Two equal side pieces form the arms of a bracket that reaches forward from a beam and holds up a hinged brush head.

Measure forward from the beam's face, and up from the seat plane, which is 53 mm below the beam's top. The beam is 40 mm high.
- A back plate, 6 mm thick, lies on the beam from the seat plane to its top.
- A cross bar, 6 mm thick and 22 mm deep, lies under the seat plane at the beam.
- A stop bar, 22 mm deep and 10 mm thick, is centred 135 mm forward with its top on the seat plane. Locknuts on it are turned with a spanner from the side.
- A 5 mm spring pin (ISO 8752, up to 5.6 mm across before it is driven) is driven into the stop bar's fork from the side, 114 mm forward and 5 mm below the seat.

Each arm carries 90 N down at the stop bar. Outdoors, wet. 600 a year.

I cut it by laser from 10 mm 6061-T6 plate, so that it can be welded to the bars and the back plate, and stays stiff sideways without a flange.

At the beam it is 69 mm high, to give the back plate and cross bar a full edge to weld to. It slopes down to the seat plane by 62 mm forward, and from there its top stays level with the stop bar. That leaves the locknuts open to a spanner from either side. The arm ends at 147 mm, 1 mm past the stop bar.

Where the slope ends the arm is 16 mm high: 90 N x 73 mm / 427 mm³ = 15 MPa, low even beside a weld. The hole for the pin and its punch is 6 mm: the spring pin can be 5.6 mm across before it is driven, 0.1 mm more than the usual 5.5 mm clearance hole. The corners along the arm have 10 mm radii.

CAD program (build123d, mm):

```python
"""Centre cheek."""

from functools import cache
from build123d import *

SERIES_20 = (20, 6.2, 1.8, 11, 3.4, 4, 4.2, 2)
FRAME_Z, CELL = 146, SERIES_20[0]
FRAME_TOP = FRAME_Z + CELL
CHEEK = 10
SEAT_Z = 113
CENTRE_BAR, CENTRE_REACH = 22, 147
DEPTH_Y = -135
PROP_SET_BACK = 10
PROP_PIN_PASS = 6  # the 5 mm spring pin is up to 5.6 across before it is driven
PROP_PIN_AT = CENTRE_BAR / 2 + PROP_SET_BACK
PROP_AT = (DEPTH_Y + PROP_PIN_AT, SEAT_Z - CHEEK / 2)


@cache
def make_centre_cheek():
    """x aft from the beam's face, y up from the seat."""
    top = FRAME_TOP - SEAT_Z
    with BuildPart() as cheek:
        with BuildSketch() as side:
            Polygon((0, top), (-14, top), (-62, 0), (-CENTRE_REACH, 0), (-CENTRE_REACH, -CHEEK), (-62, -16), (0, -16), align=None)
            fillet([v for v in side.vertices() if -CENTRE_REACH < v.X < 0], 10)
        extrude(amount=CHEEK / 2, both=True)
        with Locations((PROP_AT[0], PROP_AT[1] - SEAT_Z)):
            Hole(PROP_PIN_PASS / 2)  # passes the pin of the stop bar's fork and its punch
    return cheek.part


result = make_centre_cheek()
```
